- Outer side skin of a delivery robot's cabinet, one for each side. Sliding-door parts run close behind it.
- Datum: outer face, at mid-length and deck height; z up, depth inward.
- Front: the door's edge at 167.4. Rear: the next panel's edge at 166.2. Above: the lid's edge at z 643.4.
- Deck: slots 24.8 × 3.6 at ±140 along, 10.5 deep.
- Top fixings: M4 threads at ±140, z 660, on posts that end 10 deep. They are reached with the lid off.
- Two aluminium strips, 20 wide and 3 thick, are bonded on upright at ±122, with their outer faces 5.5 deep. They hook over posts at z 317.5 as the panel drops 8; the posts' heads, 9 across, end 4.1 deep.
- Door screw heads pass 6.5 deep.
- Wiped daily; must stay flat when leaned on, and free to grow with warmth.
- 2,000 a year.

Growth governs the height. ABS lengthens by about 1.3 mm over 641 mm for 25 K, so the panel ends 2 mm under the lid. It stands on the deck, and its top tabs have slots with 1.5 mm of float each way. Their screws are only nipped up, on nylon washers, so that the tabs can slide; a locking patch on the thread keeps them from working loose.

It is a painted moulding with a 3 mm face and an edge 5.5 mm deep. Six ribs stiffen it, all upright: that is the way the doors move, so nothing behind can catch on them. Two pairs of ribs carry the bonded strips and make a box with each, which resists a leaning hand at mid-height. The adhesive must be elastic: over the strips' 620 mm, ABS outgrows aluminium by about 0.9 mm for 25 K, and a rigid bond would bow the panel.

At the foot two tongues, 24 mm wide and 3 thick, reach 7 mm into the deck. That is less than the 8 mm drop, so one downward movement engages tongues and posts together. The tabs, at the same ±140, go up behind the lid's edge, which hides their screws.

The panel is symmetrical about its middle, so one mould serves both sides.

The model, in build123d:

```python
"""Side panel. Its outside lies on y = 0, with x along it and y inward; z counts from the floor, so the deck, where the brief's z starts, is at 270."""

import math
from build123d import *

HALF_D = 245
CORNER = 80
CY = HALF_D - CORNER
WALL, RIB = 3, 1.8  # all mouldings
DRAFT = math.tan(math.radians(0.6))
SEAM = 0.8  # between neighbouring panels
DECK_TOP = 270
LID_SEAM = 913.4
TAB_Y = 140
TAB_Z = 930
TAB_W = 24
TAB_IN, TONGUE_IN = 10, 12  # their inner faces, from the outside
TAB_TOP = TAB_Z + 10
TAB_FLOAT = 1.5
PANEL_GAP = 2  # leaves the panels that room under the lid's edge
SIDE_RIM = 5.5  # depth of the side panel's edge
STIFFENER_Y = 122
STIFFENER_W = 20
CLEAR = {3: 3.4, 4: 4.5, 5: 5.5, 6: 6.6}  # clearance holes
BOTH = (-1, 1)


def facing(at, way, x_dir=None):
    """A place whose z axis points that way."""
    return Location(Plane(at, x_dir=x_dir or ((0, 1, 0) if abs(way[0]) > 0.9 else (1, 0, 0)), z_dir=way))


def prism(plane, points, start, end, radius=0):
    """An outline on a plane, drawn out along its normal."""
    with BuildPart() as part:
        with BuildSketch(plane.offset(start)) as outline:
            with BuildLine():
                Polyline(*points, close=True)
            make_face()
            if radius:
                fillet(outline.vertices(), radius)
        extrude(amount=end - start, dir=plane.z_dir)
    return part.part


def pad(at, way, w, h, length, r=0, slope=DRAFT):
    """A rectangle that narrows by its draft along a direction; a negative slope widens it."""
    with BuildPart() as part:
        for step in (0, length):
            less = step * slope
            with BuildSketch(Plane(facing(at, way)).offset(step)):
                RectangleRounded(w - 2 * less, h - 2 * less, r - less) if r else Rectangle(w - 2 * less, h - 2 * less)
        loft(ruled=True)
    return part.part


PANEL_LOW, PANEL_TOP = DECK_TOP, LID_SEAM - PANEL_GAP


def panel_tabs(face):
    """Outlines across a panel (depth from its outside, height) of the tab under the lid and the tongue in the deck."""
    tab = [(1, PANEL_TOP - 2.6), (TAB_IN, PANEL_TOP - 2.4), (TAB_IN, TAB_TOP), (TAB_IN - WALL, TAB_TOP), (TAB_IN - WALL, PANEL_TOP), (1, PANEL_TOP)]
    tongue = [(1, PANEL_LOW + 2.6), (TONGUE_IN, PANEL_LOW + 2.4), (TONGUE_IN, PANEL_LOW - 7), (TONGUE_IN - 1, PANEL_LOW - 7), (TONGUE_IN - WALL, PANEL_LOW - 4), (TONGUE_IN - WALL, PANEL_LOW), (1, PANEL_LOW)]
    return [[(face + u, z) for u, z in outline] for outline in (tab, tongue)]


def tab_slot(x, face):
    return window((x, face + TAB_IN, TAB_Z), (0, 1, 0), CLEAR[4], CLEAR[4] + 2 * TAB_FLOAT, CLEAR[4] / 2)


def window(at, way, w, h, r, depth=12):
    """A cut-out with round corners; with r = w / 2 or h / 2, a slot."""
    with BuildPart() as part:
        with BuildSketch(Plane(facing(at, way))):
            SlotOverall(max(w, h), 2 * r, rotation=90 * (h > w)) if 2 * r == min(w, h) else RectangleRounded(w, h, r)
        extrude(amount=depth / 2, both=True)
    return part.part


w, h, mid = 2 * CY + SEAM, PANEL_TOP - PANEL_LOW, (PANEL_TOP + PANEL_LOW) / 2
with BuildPart() as panel:
    add(pad((0, SIDE_RIM, mid), (0, -1, 0), w, h, SIDE_RIM))
    add(pad((0, SIDE_RIM, mid), (0, -1, 0), w - 5, h - 5, SIDE_RIM - WALL, 2), mode=Mode.SUBTRACT)
    ribs = [x for s in BOTH for x in (s * STIFFENER_Y / 3, *[s * STIFFENER_Y + k * (STIFFENER_W - RIB) / 2 for k in BOTH])]  # all run along the doors' way, and two carry each stiffener
    add([pad((x, WALL - 0.5, mid), (0, 1, 0), RIB, h - 2, SIDE_RIM - WALL + 0.5) for x in ribs])
    for s in BOTH:
        add([prism(Plane.YZ, outline, s * TAB_Y - TAB_W / 2, s * TAB_Y + TAB_W / 2) for outline in panel_tabs(0)])
        add(tab_slot(s * TAB_Y, 0), mode=Mode.SUBTRACT)

result = panel.part
```
